Please design the central frame of a small walking toy. Datum: the cross-shaft axis on the centreline, x towards the tail.

- Two leg frames plug on from the sides. Their 4 mm sockets are at x = ±8, height 13, with mouths 36.5 mm from the centreline and 6 mm deep. Each socket puts up to 2.9 N, vertical, at 46.5 mm.
- The gearbox, 18 mm wide, hangs below height 11.3, from two ears with 2.6 mm holes at (9.5, ±12).
- A 52 × 14 × 9.5 mm pouch cell lies above, centred at x = -5, on 1 mm tape.
- The 40 × 20 mm circuit board starts at x = -5, underside at 27.3, with parts up to 2.2 mm high beneath it and 2.2 mm holes at (31.5, ±6.2). A clip 3 mm wide holds it down at x = -2.5; its two legs, 1.8 mm thick and 20.4 mm apart, hook under this piece.
- The lower cover has 3 mm pegs at (-41, ±11) and (35, ±12), rising from height 4.5. A 1.6 mm port board lies at that height around the front pair, and this piece must hold it down; its leads climb past the edge at x = -24. The upper has a 2.4 mm peg at x = 50, pointing down from height 16.

Children press it together indoors. 20,000 a year.

Everything hangs on this piece, so I make it one ABS injection moulding: a 1.7 mm deck from height 11.3 to 13, with the cell above and the gearbox below.

The frames fit on four 4 mm posts. Each bends under 2.9 N at 31.5 mm from the deck edge: 91 N mm on 6.1 mm³ gives 15 MPa, well inside ABS. The mould parts at height 13, through the middle of the posts, so they need no slides.

The cell lies in a trough 53 mm long inside, with 0.5 mm free at each end. Nothing hooks over it, so it can swell. Two floor windows beside the tape let a stick push it out, but the gearbox covers them, so gearbox and board come off first. The stick must be flat and blunt: a sharp one could pierce the pouch.

Two columns and two side tabs carry the board at 27.3.

Pegs for hand pressing are 0.04 mm under their holes, with fine ribs that crush. The rear tubes for the lower cover are slotted lengthwise by 0.25 mm each way, because two large mouldings never shrink quite alike.

CAD program (build123d, mm):

```python
"""Chassis. The cell is laid in on its tape. Nothing hooks over it: it has 1.6 to swell under the main board's parts."""

import math
from build123d import *

DRAFT = 1
FINE_DRAFT = 0.6
SLOPE = math.tan(math.radians(DRAFT))
SLIP = 0.04  # a peg's body under its hole
CRUSH, CRUSH_RIB, CRUSH_RIBS = 0.1, 0.3, 3  # a pressed peg's ribs: over its hole, their width and number; about 20 N a peg
LEAD, LAND = 0.3, 1.8  # lead-in chamfer, and the straight length of a moulded seat
FLOAT = 0.25  # a slotted seat lets its peg stand so far off each way, as two mouldings shrink unlike
CORNER = 0.7  # inside radius of the cell trough
FRAME_Y, PLATE_T, GEAR_GAP = 46.5, 2, 6
FRAME_HALF = GEAR_GAP / 2 + PLATE_T
POST_X, POST_Z, POST_D, POST_END = 8, 13, 4, 42.5
SOCKET_H = 5
CASE_TOP = 11.3
EAR_X, EAR_Y, EAR_TIP, EAR_T, EAR_HOLE = 9.5, 12, 15, 2.1, 2.6  # ears that press onto the chassis
DECK_Z = POST_Z
DECK_NOSE, DECK_TAIL, DECK_NECK, DECK_WIDE = -47, 56, 14.8, (16, 17)
TROUGH_FRONT, TROUGH_BACK, TROUGH_HALF, TROUGH_WALL, TROUGH_H = -36, 26, 7.2, 1.3, 8
TROUGH_ROOT = 0.6  # radius between the trough and the deck
CELL_X = -5
CELL_L = 52
CELL_PLAY = 0.5
TAB_X, TAB_W, FLOOR_WINDOW_W = -0.5, 8, 2.3
CLIP_X = -2.5
CLIP_Y = 10.2
CLIP_T = 1.8
CLIP_W = 3
MOUNTS, MOUNT_D, MOUNT_TUBE = [(-41, 11), (35, 12)], 3, 5.2  # where the lower shell plugs in
TAIL_PEG_X, TAIL_SEAT, PEG_D = 50, 16, 2.4  # where the upper shell plugs in
LEAD_NOTCH_X = -24
MAIN_T = 1.2
MAIN_Z = 27.3
MAIN_HOLE, MAIN_HOLE_D = (31.5, 6.2), 2.2
PORT_T = 1.6
SEAM = 4.5


def both(x, y):
    return (-x, y), (x, y)


def mirrored(places):
    return [(x, s * y) for x, y in places for s in (-1, 1)]


def turned(*profile, mode=Mode.ADD, slotted=False):
    """Revolves (diameter, z) points about z. Slotted, the shape is drawn out along x."""
    points = [(0, 0, profile[0][1]), *((d / 2, 0, z) for d, z in profile), (0, 0, profile[-1][1])]
    shape = Solid.revolve(Face(Wire.make_polygon(points)), 360, Axis.Z)
    if slotted:
        section = Wire.make_polygon([(-FLOAT, s * d / 2, z) for s in (1, -1) for d, z in profile[::s]])
        shape = Solid.extrude(Face(section), (2 * FLOAT, 0, 0)).fuse(*(Pos(end) * shape for end in both(FLOAT, 0)))
    add(shape, mode=mode)


def boss(d, root, tip, draft=DRAFT, mode=Mode.ADD, slotted=False):
    """A drafted round boss or cored hole, d across at its tip."""
    turned((d + 2 * abs(tip - root) * math.tan(math.radians(draft)), root), (d, tip), mode=mode, slotted=slotted)


def peg(d, root, tip, free=0):
    """A peg with a lead-in, shaped like its seat, whose mouth lies free from the root."""
    way, length, straight = math.copysign(1, tip - root), abs(tip - root) - LEAD, free + LEAD + LAND
    nose = d - 2 * SLOPE * max(length - straight, 0)
    steps = [(d, 0), *([(d, straight)] if length > straight else []), (nose, length), (nose - 2 * LEAD, length + LEAD)]
    turned(*((size, root + way * z) for size, z in steps))


def ribbed_peg(hole, root, tip, free=0, slotted=False):
    """A peg for a press fit by hand: its body slips in, and only its fine ribs are crushed. In a slot along x, one rib bears on each flank."""
    way, length = math.copysign(1, tip - root), abs(tip - root) - LEAD
    peg(hole - SLIP, root, tip, free)
    crest, core, start = (hole + CRUSH) / 2, hole / 2 - 0.2, max(free - 1, 0)
    steps = [(core, start), (crest, start), (crest, min(free + LEAD + LAND, length - 0.5)), (core, length)]
    rib = Face(Wire.make_polygon([(r, 0, root + way * z) for r, z in steps]))
    angle = math.degrees(CRUSH_RIB / crest)
    count, first = (2, 90) if slotted else (CRUSH_RIBS, 0)
    with PolarLocations(0, count, start_angle=first - angle / 2):
        add(Solid.revolve(rib, angle, Axis.Z))


def seat(d, mouth, floor, slotted=False):
    """A hole with a lead-in and a straight land."""
    way, depth = math.copysign(1, floor - mouth), abs(floor - mouth)
    rest = max(depth - LEAD - LAND, 0)
    steps = [(d + 2 * LEAD, 0), (d, LEAD), *([(d, LEAD + LAND)] if rest else []), (d - 2 * SLOPE * rest, depth)]
    turned(*((size, mouth + way * z) for size, z in steps), mode=Mode.SUBTRACT, slotted=slotted)


def block(x0, x1, y0, y1, root, tip, draft=DRAFT, mode=Mode.ADD):
    """A drafted block, x0 to x1 by y0 to y1 at its tip."""
    grow = abs(tip - root) * math.tan(math.radians(draft))
    (x0, x1), (y0, y1) = sorted((x0, x1)), sorted((y0, y1))
    ends = [Wire.make_polygon([(x0 - g, y0 - g, z), (x1 + g, y0 - g, z), (x1 + g, y1 + g, z), (x0 - g, y1 + g, z)]) for g, z in ((grow, root), (0, tip))]
    add(Solid.make_loft(ends, ruled=True), mode=mode)


PORT_TOP = SEAM + PORT_T
MAIN_TOP = MAIN_Z + MAIN_T
MOUNT_MOUTHS = PORT_TOP, SEAM  # the front tubes hold the port board down
MOUNT_SLOTS = False, True  # they also locate the lower shell, and the rear ones are slotted lengthwise

outside, flat, rim = TROUGH_HALF + TROUGH_WALL, TROUGH_HALF - CORNER - 0.1, DECK_Z + TROUGH_H
with BuildPart() as chassis:
    with BuildSketch(Plane.XY.offset(DECK_Z)) as deck:
        with BuildLine():
            Polyline((DECK_NOSE, 0), (DECK_NOSE, DECK_NECK), (-14, DECK_NECK))
            Spline((-14, DECK_NECK), DECK_WIDE, (42, 13), (DECK_TAIL, 0), tangents=((1, 0), (0, -1)))
            mirror(about=Plane.XZ)
        make_face()
        fillet([v for v in deck.vertices().group_by(Axis.X)[0] if abs(v.Y) > 1], 6)
    extrude(amount=CASE_TOP - DECK_Z)
    block(TROUGH_FRONT, TROUGH_BACK, -outside, outside, DECK_Z, rim, draft=FINE_DRAFT)
    fillet(chassis.faces().filter_by(Axis.Z).sort_by(Axis.Z)[1].inner_wires()[0].edges(), TROUGH_ROOT)
    # four posts, each with a shallow flute
    for s in (-1, 1):
        with Locations(*(Plane((x, 0, POST_Z), z_dir=(0, s, 0)) for x in (-POST_X, POST_X))):
            ribbed_peg(POST_D, TROUGH_HALF + 0.6, POST_END, free=FRAME_Y - FRAME_HALF - SOCKET_H - TROUGH_HALF - 0.6)
    block(-12, 12, -EAR_TIP - 0.3, EAR_TIP + 0.3, CASE_TOP, CASE_TOP - 1, draft=0, mode=Mode.SUBTRACT)
    for x, y in mirrored(both(POST_X, 1)):
        block(x - 0.6, x + 0.6, y * 20, y * 33, POST_Z + POST_D, POST_Z + POST_D / 2 - 0.4, draft=2, mode=Mode.SUBTRACT)
    # cell trough
    front, back = (CELL_X + s * (CELL_L / 2 + CELL_PLAY) for s in (-1, 1))
    for start, end in ((TROUGH_FRONT + TROUGH_WALL, front - TROUGH_WALL), (front, back), (back + TROUGH_WALL, TROUGH_BACK - TROUGH_WALL)):
        with BuildPart(mode=Mode.SUBTRACT) as pocket:
            block(start, end, -TROUGH_HALF, TROUGH_HALF, rim, DECK_Z, draft=FINE_DRAFT)
            fillet([e for e in pocket.edges() if e.center().Z < rim - 1], CORNER)
    block(back - 1, TROUGH_BACK + 1, -2, 2, rim, DECK_Z + 2.5, mode=Mode.SUBTRACT)  # for the cell's leads
    for s in (-1, 1):
        # a tab on each side carries the front of the board; with the gearbox off, the cell is pushed off its tape through the window below
        block(TAB_X - TAB_W / 2, TAB_X + TAB_W / 2, s * (TROUGH_HALF + 0.3), s * (outside + 0.1), DECK_Z, MAIN_Z, draft=FINE_DRAFT)
        block(TAB_X - TAB_W / 2, TAB_X + TAB_W / 2, s * (flat - FLOOR_WINDOW_W), s * flat, CASE_TOP, DECK_Z, mode=Mode.SUBTRACT)
        block(CLIP_X - CLIP_W / 2 - 0.1, CLIP_X + CLIP_W / 2 + 0.1, s * (CLIP_Y - 0.9), s * (CLIP_Y + CLIP_T + 0.1), CASE_TOP, DECK_Z, mode=Mode.SUBTRACT)
        block(LEAD_NOTCH_X - 1.4, LEAD_NOTCH_X + 1.4, s * (DECK_NECK - 0.9), s * (DECK_NECK + 1), CASE_TOP, DECK_Z, mode=Mode.SUBTRACT)
        block(19, 28, s * 9.8, s * 12.2, CASE_TOP, DECK_Z, mode=Mode.SUBTRACT)
    block(DECK_NOSE + 2, DECK_NOSE + 5.5, -6.5, 6.5, CASE_TOP, DECK_Z, mode=Mode.SUBTRACT)
    block(TROUGH_FRONT - 3.8, TROUGH_FRONT - 1.2, -4.5, 4.5, CASE_TOP, DECK_Z, mode=Mode.SUBTRACT)
    with Locations(*mirrored([MAIN_HOLE])):
        boss(3.6, DECK_Z, MAIN_Z)
        ribbed_peg(MAIN_HOLE_D, MAIN_Z, MAIN_TOP + 1)
    with Locations(*mirrored([(EAR_X, EAR_Y)])):
        ribbed_peg(EAR_HOLE, CASE_TOP, CASE_TOP - EAR_T - 0.8)
    for mount, mouth, slotted in zip(MOUNTS, MOUNT_MOUTHS, MOUNT_SLOTS):
        with Locations(*mirrored([mount])):
            boss(MOUNT_TUBE, CASE_TOP, mouth)
            seat(MOUNT_D, mouth, DECK_Z, slotted)
    with Locations((TAIL_PEG_X, 0)):
        boss(PEG_D + 2.6, DECK_Z, TAIL_SEAT)
        seat(PEG_D, TAIL_SEAT, CASE_TOP)

result = chassis.part
```
